- Stands inside a sheet-steel case, directly under a stand rod on the roof, and passes the rod's bending moment down to the floor.
- The roof's underside is 89.4 mm above the floor's upper face. Both sheets are 0.8 mm thick.
- Roof: 6.6 mm hole, with an M6 nut on top that also holds the rod. A washer 2 mm thick lies under the roof. Engage 6 to 8 mm of the nut.
- Floor: 5 mm hole on the same axis, reached from outside.
- A folded lip passes 14 mm from the axis near the roof.
- Moment: 0.68 N m at the roof, from a knock on the rod.
- Dry inside, warm; must not rust.
- 4,000 pieces a year.

Between washer and floor there are 89.4 - 2 = 87.4 mm, and that is the body's length. I saw it from 10 mm hexagon bar, so a spanner can hold it with no flats to mill, and its corners stay 8 mm clear of the lip. Free-cutting steel suits the two threads, and plating keeps off rust.

The top is turned to an M6 stud 10 mm long. Washer and roof use 2.8 mm of it, which leaves 7.2 mm in the nut. A relief, 4.6 mm across and 2 mm long, lets the thread finish clear of the shoulder, so the shoulder seats square. It is also the weakest section: 680 N mm / 9.6 mm³ = 71 MPa, far below this steel's yield.

The foot is tapped M4, 8 mm deep in an 11 mm drilling, for a short screw from outside. At the floor the moment has become a side force of about 7.5 N, which that joint holds by friction.

The model, in build123d:

```python
"""Rod post."""

from build123d import *

UP = (Align.CENTER, Align.CENTER, Align.MIN)
CUT = Mode.SUBTRACT
SHEET = 0.8
TOP_Z = 100
ROOF_Z = TOP_Z - SHEET
FOOT_H = 9
FLOOR_Z = FOOT_H + SHEET
ROD_THREAD = 6
RELIEF_D = 4.6
RELIEF_L = 2
WASHER_T, POST_AF, POST_STUD, POST_TAP, POST_TAP_DRILL = 2, 10, 10, 8, (3.3, 11)  # the post that takes the stand's moment to the floor
POST_L = ROOF_Z - WASHER_T - FLOOR_Z


def turned(*points):
    """A solid of revolution from (r, z) corners; a third number rounds that corner."""
    with BuildPart() as part:
        with BuildSketch(Plane.XZ) as section:
            Polygon(*[p[:2] for p in points], align=None)
            for r, z, radius in (p for p in points if len(p) == 3):
                fillet(section.vertices().sort_by_distance((r, z, 0))[0], radius)
        revolve()
    return part.part


def hexagon(flats, height, bore=0):
    with BuildPart() as part:
        with BuildSketch():
            RegularPolygon(flats / 2, 6, major_radius=False)
            if bore:
                Circle(bore / 2, mode=CUT)
        extrude(amount=height)
    return part.part


m, relief, top = ROD_THREAD / 2, RELIEF_D / 2, POST_L + POST_STUD
with BuildPart() as part:
    add(hexagon(POST_AF, POST_L))
    add(turned((0, POST_L), (relief, POST_L), (relief, POST_L + RELIEF_L), (m, POST_L + RELIEF_L), (m, top - 0.7), (m - 0.7, top), (0, top)))
    Cylinder(2, POST_TAP, align=UP, mode=CUT)  # M4
    Cylinder(POST_TAP_DRILL[0] / 2, POST_TAP_DRILL[1], align=UP, mode=CUT)

result = part.part
```
